- Seals a small round connector to a flat machined pad on a motor housing, to IP67, in coolant and oil splash. Each motor has two such connectors, so 40,000 are needed a year.
- The connector's flange is 25 mm square. Its body behind the flange is 13 mm across and passes through a 14 mm hole in the housing.
- Four M3 screws, 18 mm apart in a square about the same centre, draw the flange down until the joint is 0.8 mm thick.
- Nothing may stick out past the flange.
- The housing gets warm, up to about 100 °C.

With flat faces and a fixed joint thickness, a piece cut from sheet is enough. NBR resists the oil, and 1 mm of it pressed to 0.8 mm is a 20% squeeze.

The opening is the housing's 14 mm hole, and the outline is 23 mm square, 1 mm inside the connector's flange all round. Cut to the flange's own 25 mm, the gasket would stick out past it. Rubber keeps its volume, so the 5.5 mm between opening and edge would spread to 5.5 / 0.8 = 6.9 mm when squeezed, and about 0.7 mm of that would come out on each side. At 23 mm square, the 4.5 mm between opening and edge spreads outward by about 0.6 mm, within the 1 mm that this frees.

The corners are the one real choice. A closed screw hole would leave only 0.8 mm of rubber outside it, which tears easily. I cut each corner away instead, with a 1.7 mm radius about the screw's centre. The screws then stand outside the seal, and 12.7 - 1.7 - 7 = 4 mm of rubber still lies between them and the opening. The four screws also keep the gasket in place while the connector is tightened. A steel-rule die cuts it in one stroke.

The part in CadQuery (millimetres):

```python
"""Small gasket."""

import math
import cadquery as cq

GASKET_T = 1  # before it is squeezed to 0.8
GASKET_INSET = 1  # inside the flange's edge, as the squeezed rubber spreads outward by about 0.6
SQUARE = 130
HALF = SQUARE / 2
CLEAR = {3: 3.4, 4: 4.5, 5: 5.5}
SMALL_SOCKET = (25, 2.5, 18, 15.6, 15, 13, 3, 4, 14)  # CM10-R


def corners(width, height=None):
    return [(a * width / 2, b * (height or width) / 2) for a, b in ((1, 1), (-1, 1), (-1, -1), (1, -1))]


width = SMALL_SOCKET[0] - 2 * GASKET_INSET
height = SMALL_SOCKET[0] - 2 * GASKET_INSET
opening = SMALL_SOCKET[8]
screws = corners(SMALL_SOCKET[2])
room = CLEAR[3] / 2
radius = CLEAR[3] / 2

notches = (
    cq.Workplane("XY")
    .pushPoints(
        [(x + math.copysign(HALF / 2 - room, x), y + math.copysign(HALF / 2 - room, y)) for x, y in screws]
    )
    .rect(HALF, HALF)
    .extrude(GASKET_T)
    .edges("|Z")
    .fillet(radius)
)

result = (
    cq.Workplane("XY")
    .rect(width, height)
    .circle(opening / 2)
    .extrude(GASKET_T)
    .cut(notches)
)
```
